A pump head pushes a syringe's thumb disc, and a load cell inside measures the force. This part carries the force from one to the other. Datum is the middle of the head's opening, on its outer face.

- Opening: 28 high, 14 wide, round ends, in a 2.2 mm wall. Touching it would falsify the reading.
- A rubber boot, 0.8 mm thick, covers the part. Its outer face stands 1.3 mm proud, and between its cap and the opening's edge it needs 2.1 mm all round: a 0.8 mm rim and 1.3 mm of free web.
- Load cell: a 2 mm plate whose face is 6 mm deep, with 2.46 mm holes 9 mm above and below the middle. Only its frame round those holes may be loaded.
- The cell's screw head, 5.5 across and 2.4 high, faces the part 1.5 mm above the middle.
- Discs 9 to 30 mm across, up to 100 N.
- 10,000 a year, indoors.

Taking the boot and its web off the opening leaves 28 - 5.8 = 22.2 mm by 8.2 mm. That is the pad's plan, with round ends. Its front stands 0.5 mm proud, and the boot adds the rest.

The pad is 2.7 mm thick. At worst 100 N lands midway between the feet: 100 x 18 / 4 = 450 N mm on 10 mm³, or 45 N/mm². Glass-filled PBT carries that and hardly changes with moisture. It is injection moulded.

Two feet, 4.4 mm across and 3.8 mm long, reach the cell's frame and leave 1.4 mm over the screw head. Each ends in a peg as long as the cell is thick. The lower peg is round, 2.5 mm, and presses into its hole. The upper one is a diamond that grips only sideways, so a small error in hole spacing cannot strain the cell and shift its zero.

The part in OpenSCAD (millimetres):

```openscad
// Force pad.
// The origin is on the axis of the tube that carries the head, level with the head's outer face.
// x points to the pump's back, y up and z into the head; the middle of the opening is at (-30, 28.92, 0).

$fn = 96;
EPS = 0.01;

DRAFT = 1;
V_Y = -12;  // the trough for the barrel
V_Z = 82.5;
V_SLOPE = 30;
BARREL_D = 29.3;
AXIS_Z = V_Z + BARREL_D / 2 / cos(V_SLOPE);
TUBE_Y = 18;
TUBE_Z = 69;
HEAD_WALL = 2.2;
PAD_AT = [V_Y - TUBE_Y, AXIS_Z - TUBE_Z];
PAD_L = 28;
PAD_W = 14;
PAD_PROUD = 1.3;
BOOT_T = 0.8;
PAD_V = PAD_AT[1] - 1.5;
PAD_FEET = [for (s = [-1, 1]) [PAD_AT[0], PAD_V + s * 9]];
PAD_PEG = 2.5;
PAD_DIAMOND = [3.6, 2];
CELL_W = 6;
CELL_T = 2;

// A round boss, d across at z0, that narrows by its draft toward z1.
module post(at, d, z0, z1, taper = DRAFT) {
    translate([at[0], at[1], z0])
        cylinder(h = z1 - z0, r1 = d / 2, r2 = d / 2 - (z1 - z0) * tan(taper));
}

module pad_shape(grow, w0, w1) {
    translate([PAD_AT[0], PAD_V, w0])
        linear_extrude(w1 - w0)
            hull()
                for (s = [-1, 1])
                    translate([0, s * (PAD_L - PAD_W) / 2])
                        circle(d = PAD_W + 2 * grow);
}

// pegged to both ends of the load cell's frame; it touches neither shell
union() {
    pad_shape(-2.1 - BOOT_T, BOOT_T - PAD_PROUD, HEAD_WALL);
    for (at = PAD_FEET)
        post(at, 4.4, HEAD_WALL, CELL_W);
    post(PAD_FEET[0], PAD_PEG, CELL_W - EPS, CELL_W + CELL_T, 0);

    // the second peg is a diamond pin: it grips only across the line between the two
    translate([PAD_FEET[1][0], PAD_FEET[1][1], CELL_W - EPS])
        linear_extrude(CELL_T + EPS)
            intersection() {
                circle(d = PAD_PEG);
                polygon([for (p = [[1, 0], [0, 1], [-1, 0], [0, -1]])
                    [p[0] * PAD_DIAMOND[0] / 2, p[1] * PAD_DIAMOND[1] / 2]]);
            }
}
```
